Design the side wall of a flat chain case on a tilting reel arm. A steel back plate closes one side and a screwed cover the other.

Datum is the small sprocket's axis, on the back plate; the large sprocket is 695 mm away. The plate's edge follows radii of 56 and 116 mm round those axes. The chain reaches 36.5 and 67 mm from them. A 19 mm tensioning roller can stand 190 mm along and 54.3 mm off the centre line. Screw heads rise up to 39.3 mm from the plate.

The arm's 2 kN lifting actuator is hinged on lugs on the flank opposite that roller, 250 mm along, with a backing plate 130 mm long inside. Dust, straw and rain. Left and right arms should share the part. 40 a year.

One strip rolled round both ends gives a wall with a single seam, where separate flanks and ends would need four. It is 3 mm S235 sheet, cut to a 45 mm wide strip and rolled.

The outside radii are 52 and 112 mm, which leaves a 4 mm ledge of back plate all round for the weld. On the flank, the tensioning roller at its outermost place clears the inside by about 1.8 mm, so the small end can't shrink much. The 45 mm depth clears the highest screw head by 5.7 mm.

The actuator lifts by pushing, so the lugs press on a flat flank, and the wall is thick enough to weld them and their backing to. The seam lies in a flank at 70 % of the centre distance, well past the backing plate, so it doesn't carry the actuator. The outline is symmetrical, so the same band fits either arm.

The model, in build123d:

```python
"""Case band."""

import math
from build123d import *

WEB = 3.04
CASE_W = 45
CASE_R = (52, 112)
REEL_CHAIN = {"pitch": 12.7, "roller": 8.51, "inside": 7.75, "wide": 17, "high": 11.8, "links": 132, "small": 15, "large": 30}  # 08B-1
X = Vector(1, 0, 0)


def polar(r, angle):
    return Vector(r, 0).rotate(Axis.Z, angle)


def teardrop(r1, r2, span):
    """The face round a circle at the origin and one at x = span."""
    a = math.degrees(math.asin((r1 - r2) / span))
    p, q, far = polar(r1, 90 - a), polar(r2, 90 - a) + X * span, X * (span + r2)
    low_p, low_q = Vector(p.X, -p.Y), Vector(q.X, -q.Y)
    return Face(Wire([Edge.make_three_point_arc(p, X * -r1, low_p), Edge.make_line(low_p, low_q), Edge.make_three_point_arc(low_q, far, q), Edge.make_line(q, p)]))


def pitch_radius(chain, teeth):
    return chain["pitch"] / 2 / math.sin(math.pi / teeth)


def chain_layout(chain):
    """Centre distance, the pins, and the angles of a tooth gap on the small sprocket (at the origin) and on the large one (on +x)."""
    p, n1, n2 = chain["pitch"], chain["small"], chain["large"]
    r1, r2, span = pitch_radius(chain, n1), pitch_radius(chain, n2), chain["links"] * p / 3
    for _ in range(8):
        a = math.asin((r1 - r2) / span)
        span = (chain["links"] - n1 * (0.5 + a / math.pi) - n2 * (0.5 - a / math.pi)) * p / 2 / math.cos(a)
    run, wrap, lean, pins = span * math.cos(a) / p, n2 * (0.5 - a / math.pi), math.degrees(a), []
    for s in range(chain["links"]):
        if s < run:
            pins.append(polar(r1, 90 - lean) + polar(s * p, -lean))
        elif s < run + wrap:
            pins.append(X * span + polar(r2, 90 - lean - (s - run) * 360 / n2))
        elif s < 2 * run + wrap:
            pins.append(X * span + polar(r2, lean - 90) - polar((s - run - wrap) * p, lean))
        else:
            pins.append(polar(r1, lean - 90 - (s - 2 * run - wrap) * 360 / n1))
    return span, pins, 90 - lean, 90 - lean - (math.ceil(run) - run) * 360 / n2


REEL_SPAN, _, REEL_SMALL_GAP, REEL_LARGE_GAP = chain_layout(REEL_CHAIN)
radii = CASE_R
span = REEL_SPAN
t = WEB
height = CASE_W

lean = math.degrees(math.asin((radii[1] - radii[0]) / span))
with BuildPart() as part:
    with BuildSketch():
        add(teardrop(*radii, span))
        add(teardrop(radii[0] - t, radii[1] - t, span), mode=Mode.SUBTRACT)
        with Locations(Pos(X * span * 0.7 + polar(0.3 * radii[0] + 0.7 * radii[1], 90 + lean)) * Rot(0, 0, lean)):
            Rectangle(0.6, 4 * t, mode=Mode.SUBTRACT)
    extrude(amount=height)

result = part.part
```
